Three vertical posts guide the lift of a 600 kg pallet robot, and each needs a foot on the floor plate; that makes 4,500 feet a year. Heights count from the foot's seat, a faced circle of 64 mm with a 30 mm bore and four M6 threads on a 48 mm circle. The post has a 20 mm stub, x6 and 40 mm long, to be pressed in from above, with 36 mm of it gripping. At its lowest the lift's carrier comes to rest on the foot at 64 mm, with a boss of 46 mm outside and 29 mm inside. If the lift runs into its upper stop, one post may be pulled up with 16 kN. In service it sees up to 1 kN sideways, 145 mm up.

The press fit decides the material. At the largest interference, 0.067 mm, a 36 mm neck round the 20 mm stub has a hoop stress of about 460 MPa, more than C45 stands at this size, so I turn the foot from 42CrMo4. At the least interference, 0.033 mm, the joint still holds 120 MPa × 2,262 mm² × 0.07 = 19 kN against the 16.

The neck runs up to 64 mm, where its end face is the carrier's lower stop. The side load gives 32 MPa at its root. Below it a flange of 62 mm, 11 mm thick, takes four M6 screws. A 4 mm spigot centres the foot in the floor, and is turned in one chucking with the bore so that the post stands true to it.

The part in build123d (millimetres):

```python
"""Post foot."""

import math
from build123d import *

CLEARANCE = 30


def circle_of(d, angles, at=(0, 0)):
    return [(at[0] + d / 2 * math.cos(math.radians(a)), at[1] + d / 2 * math.sin(math.radians(a))) for a in angles]


DIAGONAL = range(45, 360, 90)
FLOOR_T = 6
FLOOR_Z = CLEARANCE + FLOOR_T
SEAT_DEPTH = 1
SEAT_Z = FLOOR_Z - SEAT_DEPTH
OVERRUN = 1
POST_STUB = (20, 40)
FOOT_D = 62
FOOT_SPIGOT = 30
FOOT_SCREWS = circle_of(48, DIAGONAL)
GUIDE_Z = 100


def rods(points, d, z0, z1, plane=Plane.XY):
    """Cylinders at the points of a plane, from z0 to z1 along its normal: holes, pins and bosses."""
    return [plane * Pos(u, v, min(z0, z1)) * Solid.make_cylinder(d / 2, abs(z1 - z0)) for u, v in points]


def turned(*outline):
    """A body of revolution about z from (diameter, z) corners."""
    with BuildPart() as body:
        with BuildSketch(Plane.XZ) as section:
            Polygon(*[(d / 2, z) for d, z in outline], align=None)
        revolve(section.sketch, Axis.Z)
    return body.part


SPIGOT_END = -4
SPIGOT_PLAY = 0.04
FOOT_TOP, FOOT_FLANGE = GUIDE_Z - OVERRUN - SEAT_Z, 11
FOOT_OUTSIDE = [(35, FOOT_TOP), (36, FOOT_TOP - 0.5), (36, FOOT_FLANGE), (FOOT_D, FOOT_FLANGE), (FOOT_D, 0)]
FOOT_UNDERSIDE = [(FOOT_SPIGOT - 1, SPIGOT_END), (FOOT_SPIGOT - SPIGOT_PLAY, SPIGOT_END + 0.5), (FOOT_SPIGOT - SPIGOT_PLAY, 0)]
FOOT_INSIDE = [(POST_STUB[0] + 1.6, FOOT_TOP), (POST_STUB[0], FOOT_TOP - 0.8), (POST_STUB[0], SPIGOT_END)]

with BuildPart() as foot:
    add(turned(*FOOT_OUTSIDE, *FOOT_UNDERSIDE[::-1], *FOOT_INSIDE[::-1]))
    add(rods(FOOT_SCREWS, 6.6, 0, FOOT_FLANGE), mode=Mode.SUBTRACT)

result = foot.part
```
